This plate rides across a router's beam and carries the vertical ram; 60 a year. Datum: middle of its lower part, x sideways, z up.

Behind: four carriages at x = ±175, z = -150 and 130, and an air receiver on M8 at x = ±135, z = 535 and 795. An oil manifold takes M5 at x = ±48, z = 360. Bellows 480 mm high meet its edges at x = ±290.

In front: four ram carriages at x = ±88, z = -106 and 286, and a screw nut on M12 at x = ±30, z = 185 and 225, all bolted from behind. All carriages take M8 on a 40 mm square. A 64 mm pinion passes through at (210, -58); its 120 x 190 mm drive plate takes M8, 70 x 160 mm apart. A balancer shelf is welded on at z = 475.

Oil lines cross above z = 415, and the receiver's 16 mm air hose at (-60, 665). The nut pushes with up to 9.5 kN, 136 mm in front. Ribs may be welded on.

Everything that guides the ram meets here, so flatness and stiffness come first. I use 24 mm S235 plate, laser-cut; its seats are milled and its holes made after welding, so that they stay true.

The lower part is 580 x 480 mm, to meet the bellows. Above it a 370 mm wide upright rises to z = 835 and carries balancer and receiver; keeping the full width up there would only add moving mass. A 200 x 320 mm window lets the oil lines and the air hose through and saves weight.

The beam carriages' screws enter from the front in counterbores 9 mm deep, because the drive plate lies over some of them. The ram carriages and the nut have plain clearance holes, since their screws come from behind. A 76 mm hole lets the pinion pass, so the drive comes off forward in one piece. There are also two M5 threads for an oil manifold, and twelve spare M8 threads for options such as a dust hose.

CAD program (CadQuery, mm):

```python
"""Saddle plate. Here y runs up, as z does in the brief, and z runs to the front from the plate's back."""

import cadquery as cq

PITCH = {4: 0.7, 5: 0.8, 6: 1, 8: 1.25, 10: 1.5, 12: 1.75, 16: 2, 20: 2.5}
CLEAR = {4: 4.5, 5: 5.5, 6: 6.6, 8: 9, 10: 11, 12: 13.5, 16: 17.5, 20: 22}
COUNTERBORE = {5: 9.5, 6: 11, 8: 15, 12: 19.5}
X_GUIDE_ACROSS, X_GUIDE_ALONG = 40, 40  # size 30
Z_GUIDE_ACROSS, Z_GUIDE_ALONG = 40, 40  # size 30 on rollers
MANIFOLD_BOLTS = 96
X_RAIL_ZS = (2205, 2485)
X_CARRIAGE_X = 175
PINION_X = 210
PINION_Z = 2297
BELLOWS_Z = 2355
BELLOWS_H = 480
SADDLE_W = 580
SADDLE_T = 24
UPRIGHT_W = 370
UPRIGHT_TOP = 3190
Z_RAIL_X = 88
Z_CARRIAGE_ZS = (2249, 2641)
X_PLATE_BOLTS = (70, 160)
PINION_HOLE = 76
Z_NUT_Z = 2520
Z_NUT_BRACKET = (100, 80)
Z_NUT_BOLTS = (60, 40)
RECEIVER_AT = (120, 3020)
RECEIVER_BOLTS = (270, 260)
SADDLE_MANIFOLD_Z = 2715


def both(value):
    return (-value, value)


def row(count, pitch):
    return [(k - (count - 1) / 2) * pitch for k in range(count)]


def corners(w, h, x=0, y=0):
    return [(x + u, y + v) for u in both(w / 2) for v in both(h / 2)]


MANIFOLD_SPOTS = [(x, SADDLE_MANIFOLD_Z - BELLOWS_Z) for x in both(MANIFOLD_BOLTS / 2)]
X_CARRIAGE_BOLTS = [p for x in both(X_CARRIAGE_X) for z in X_RAIL_ZS for p in corners(X_GUIDE_ALONG, X_GUIDE_ACROSS, x, z - BELLOWS_Z)]
SPARE_HOLES = [(x + dx, X_RAIL_ZS[1] - BELLOWS_Z + z) for x in both(X_CARRIAGE_X) for dx in both(X_GUIDE_ALONG / 2) for z in row(3, 64)]  # tapped, for options such as a dust hose
Z_CARRIAGE_BOLTS = [p for x in both(Z_RAIL_X) for z in Z_CARRIAGE_ZS for p in corners(Z_GUIDE_ACROSS, Z_GUIDE_ALONG, x, z - BELLOWS_Z)]
Z_NUT_SPOTS = corners(*Z_NUT_BOLTS, 0, Z_NUT_Z + Z_NUT_BRACKET[1] / 2 - BELLOWS_Z)
X_PLATE_SPOTS = corners(*X_PLATE_BOLTS, PINION_X, PINION_Z - BELLOWS_Z)
RECEIVER_SPOTS = corners(*RECEIVER_BOLTS, 0, RECEIVER_AT[1] - BELLOWS_Z)

w, h, neck, top = SADDLE_W / 2, BELLOWS_H / 2, UPRIGHT_W / 2, UPRIGHT_TOP - BELLOWS_Z

plate = (
    cq.Workplane("XY")
    .polyline([(-w, -h), (w, -h), (w, h), (neck, h), (neck, top), (-neck, top), (-neck, h), (-w, h)])
    .close()
    .extrude(SADDLE_T)
    .edges("|Z")
    .edges(cq.selectors.BoxSelector((-neck - 1, h - 1, -1), (neck + 1, top + 1, SADDLE_T + 1)))
    .fillet(12)
)

window = (
    cq.Workplane("XY", origin=(0, top - 260, 0))
    .rect(200, 320)
    .extrude(SADDLE_T)
    .edges("|Z")
    .fillet(40)
)

result = (
    plate.cut(window)
    .faces(">Z")
    .workplane(origin=(0, 0, 0))
    .pushPoints(X_CARRIAGE_BOLTS)
    .cboreHole(CLEAR[8], COUNTERBORE[8], 9)
    .pushPoints(Z_CARRIAGE_BOLTS)
    .hole(CLEAR[8])
    .pushPoints(Z_NUT_SPOTS)
    .hole(CLEAR[12])
    .pushPoints([(PINION_X, PINION_Z - BELLOWS_Z)])
    .hole(PINION_HOLE)
    .pushPoints(X_PLATE_SPOTS + RECEIVER_SPOTS)
    .hole(8)
    .pushPoints(SPARE_HOLES)
    .hole(8, 12)
    .pushPoints(SPARE_HOLES)
    .hole(round(8 - PITCH[8], 1), 12 + 4 * PITCH[8])
    .pushPoints(MANIFOLD_SPOTS)
    .hole(5)
)
```
